The sliding finger of an air gripper carries the customer's jaw and is driven by a cam. Datum: middle of its inner end, level with the body's lower face; x outward, z up.

It runs between rails whose faces are at y ±9.7. Rows of 3 mm crossed rollers lie at y ±9.35, z 7.5; their cages move between x 0.6 and 20.6. A plate above spans z 12 to 14, with a slot 7 mm wide along the finger's line. The cam's underside is at z 14.5. A 3 mm drive pin at x 3 needs 6 mm of seat and support close to the cam.

The jaw has a 12 mm slot, an M5 screw at x 18 with 10 mm of thread, and a pin at x 8, pressed into 4 mm. Small covers with two 3 mm pegs, at y ±5 and z 3.2, close both ends.

Grip: 83 N, 22 mm below the datum. Condensate. 3,000 a year.

Rollers need hard grooves, but the jaw thread should stay tough. I mill 420 stainless and harden only the grooves and the post, then grind the grooves, jaw pad and pin seats.

The body is 25 × 18 × 11.8 mm. It stays 0.7 mm off each rail and 0.2 mm below the plate, so only rollers carry it. The 25 mm length covers the cages' range with room at both ends. A pad 12 mm wide and 2 mm high fits the jaw's slot.

The drive pin would bend less with support near the cam. A 6.4 mm post therefore rises through the plate's slot to z 14.2, 0.3 mm below the cam. It has a 0.4 mm root radius and is cut flush at the inner end.

The M5 hole takes most from the section, and about 173 mm² remains there. The pin holes are reamed, with a smaller drilled end; the grooves run straight through for grinding.

The model, in CadQuery:

```python
"""Finger. Origin: the middle of its inner end, level with the finger face."""

import math
import cadquery as cq

PITCH = {2: 0.4, 4: 0.7, 5: 0.8}  # ISO metric coarse
RUN_OUT = 2  # pitches of drilled hole under a blind thread
REAM_STOCK, REAM_RUN_OUT = 0.2, 0.6
LEAD = 0.3
FINGER_L, FINGER_W, FINGER_H = 25, 18, 11.8
PAD_W, PAD_H = 12, 2
JAW_THREAD, JAW_THREAD_DEPTH, JAW_THREAD_X = 5, 10, FINGER_L - 7
JAW_PIN_OUT = 4
JAW_PIN_X = JAW_THREAD_X - 10
JAW_SEAT_D, JAW_SEAT = 4, 6  # the pin's pressed end
JAW_HOLE_DEPTH = JAW_SEAT + 0.5
PEG_D, PEG_L, PEG_Y, PEG_Z = 3, 3, 5, 3.2  # the end stops' pegs
PEG_HOLE_DEPTH = PEG_L + 0.5
DRIVE_X = 3
DRIVE_D = 3
DRIVE_SEAT = 6
DRIVE_HOLE_DEPTH = DRIVE_SEAT + 0.5
POST_D, POST_ROOT, POST_GAP = 6.4, 0.4, 0.3  # hardened post on the finger's back, which holds the pin up to the cam
CHANNEL_W = 19.4
BAR_H = 12
ROW_Y, ROW_Z = (CHANNEL_W + FINGER_W) / 4, 7.5
ROLLER_D = 3
VEE = ROLLER_D / math.sqrt(2)  # from the row's axis to a 90 degree groove's apex
RELIEF_W = 0.6
HOLDER_FLOOR = 2
CAM_GAP = 0.5
FACE_Z = JAW_PIN_OUT + PAD_H
HOLDER_Z = FACE_Z + BAR_H
CAM_Z = HOLDER_Z + HOLDER_FLOOR + CAM_GAP
POST_TOP = CAM_Z - POST_GAP - FACE_Z  # from the finger face


def drilled_depth(size, thread_depth):
    return thread_depth + RUN_OUT * PITCH[size]


def tapped_hole(body, plane, size, depth):
    return (
        body.copyWorkplane(cq.Workplane(plane))
        .pushPoints([(0, 0)])
        .hole(size, depth)
        .pushPoints([(0, 0)])
        .hole(size - PITCH[size], drilled_depth(size, depth))
    )


def reamed_hole(body, plane, d, depth, lead=LEAD, points=((0, 0),)):
    return (
        body.copyWorkplane(cq.Workplane(plane))
        .pushPoints(points)
        .cskHole(d, d + 2 * lead, 90, depth)
        .pushPoints(points)
        .hole(round(d - REAM_STOCK, 1), depth + REAM_RUN_OUT)
    )


finger = cq.Workplane("XY").box(FINGER_L, FINGER_W, FINGER_H, centered=(False, True, False))
pad = (
    cq.Workplane("XY", origin=(0, 0, -PAD_H))
    .box(FINGER_L, PAD_W, PAD_H, centered=(False, True, False))
)

# the post, with a radius at its root, cut flush with the inner end
root_mid = POST_ROOT * (1 - math.sqrt(0.5))
post = (
    cq.Workplane("XZ", origin=(DRIVE_X, 0, FINGER_H))
    .moveTo(0, 0)
    .lineTo(POST_D / 2 + POST_ROOT, 0)
    .threePointArc((POST_D / 2 + root_mid, root_mid), (POST_D / 2, POST_ROOT))
    .lineTo(POST_D / 2, POST_TOP - FINGER_H)
    .lineTo(0, POST_TOP - FINGER_H)
    .close()
    .revolve(360, (0, 0), (0, 1))
    .intersect(cq.Workplane("XY").box(FINGER_L, FINGER_W, 2 * POST_TOP, centered=(False, True, False)))
)
finger = finger.union(pad).union(post)

# the square that two facing V-grooves make round a roller row, and the relief at its apex
rows = [(-ROW_Y, ROW_Z), (ROW_Y, ROW_Z)]
raceways = cq.Workplane("YZ").pushPoints(rows).polygon(4, 2 * VEE).extrude(FINGER_L)
reliefs = cq.Workplane("YZ").pushPoints(rows).rect(2 * VEE, RELIEF_W).extrude(FINGER_L)
finger = finger.cut(raceways).cut(reliefs)

finger = tapped_hole(
    finger, cq.Plane((JAW_THREAD_X, 0, -PAD_H), (1, 0, 0), (0, 0, -1)), JAW_THREAD, JAW_THREAD_DEPTH
)
finger = reamed_hole(
    finger, cq.Plane((JAW_PIN_X, 0, -PAD_H), (1, 0, 0), (0, 0, -1)), JAW_SEAT_D, JAW_HOLE_DEPTH
)
finger = reamed_hole(
    finger, cq.Plane((DRIVE_X, 0, POST_TOP), (1, 0, 0), (0, 0, 1)), DRIVE_D, DRIVE_HOLE_DEPTH
)
for x, out in ((FINGER_L, 1), (0, -1)):
    finger = reamed_hole(
        finger,
        cq.Plane((x, 0, PEG_Z), (0, out, 0), (out, 0, 0)),
        PEG_D,
        PEG_HOLE_DEPTH,
        points=[(-PEG_Y, 0), (PEG_Y, 0)],
    )

result = finger
```
